- Needed: 8,000 a year, to hang a 10 mm rail under a drone's deck through a rubber grommet.
- Datum: the rail's axis, z up, x across the rail.
- The deck's flat underside is at z = 10. It is 2 mm thick and has 2.5 mm holes at x = ±11 for 2.2 mm tapping screws, 9.5 mm long, put in from above.
- The grommet snaps into a 13 mm hole in a 3 mm wall. Its lips are 16 mm across and stand 1.5 mm out on each side.
- A second grommet, on another part, bears on this one's face, 6 mm along the rail.
- The rail pulls down with about 11 N here.
- Dry outdoor air, with vibration.

The load is light: beside the grommet, 11 N over two sections of 2.5 x 3 mm is 0.7 MPa. The form follows from the grommet and the screws. An 18 mm eye, 3 mm thick, surrounds the 13 mm hole, and a 22 mm wide web joins it to two screw bosses.

The screws reach 7.5 mm below the deck. Each boss is therefore 10 mm tall, with a 1.8 mm pilot hole 8.8 mm deep and a closed end. The bosses are thicker than the web, 5.2 mm, and stand beside the grommet's lips. At x = 11 their flanks begin at 8.4 mm, which clears the 8 mm lip by 0.4 mm.

PA6-GF30 holds tapping screws well, and 8,000 a year pays for a mould. It parts in the hanger's middle plane, so each half draws straight out along the rail's direction. One slide from above forms the flat seat and both pilot holes.

The model, in CadQuery:

```python
"""Rail hanger. The rail runs along y through the origin."""

import math
import cadquery as cq

DRAFT = 1  # degrees; the pilot holes have 0.6 of it, and the other walls none
SIDES = (1, -1)
ARM_TOP = 204  # above the floor
BAY_H = 28  # from there down to the deck
PLATE_T = 2
DECK = ARM_TOP - BAY_H  # upper face of the deck
BELLY = DECK - PLATE_T  # its underside
PILOT, PILOT_DEPTH = 1.8, 8.8  # for 2.2 mm tapping screws
RAIL_Z = 164
HANGER_D, HANGER_T, HANGER_SCREW_X, HANGER_BOSS_D, HANGER_BOSS_H = 18, 3, 11, 5.2, 10
GROMMET_HOLE = 13


def core_pin(d, depth):
    """A moulded hole of that mean diameter, down from z = 0, with its draft."""
    lean = depth * math.tan(math.radians(0.6 * DRAFT)) / 2
    return cq.Solid.makeCone(d / 2 + lean, d / 2 - lean, depth, dir=cq.Vector(0, 0, -1))


top = BELLY - RAIL_Z
web_h = HANGER_BOSS_H - 0.5
hanger = (
    cq.Workplane("XZ")
    .circle(HANGER_D / 2)
    .extrude(HANGER_T / 2, both=True)
    .union(
        cq.Workplane("XY")
        .box(2 * HANGER_SCREW_X, HANGER_T, web_h)
        .translate((0, 0, top - web_h / 2))
    )
    .cut(cq.Workplane("XZ").circle(GROMMET_HOLE / 2).extrude(HANGER_T, both=True))
)
for s in SIDES:
    boss = (
        cq.Workplane("XY", origin=(s * HANGER_SCREW_X, 0, top))
        .circle(HANGER_BOSS_D / 2)
        .extrude(-HANGER_BOSS_H)
    )
    pin = cq.Workplane(obj=core_pin(PILOT, PILOT_DEPTH)).translate((s * HANGER_SCREW_X, 0, top))
    hanger = hanger.union(boss).cut(pin)

result = hanger
```
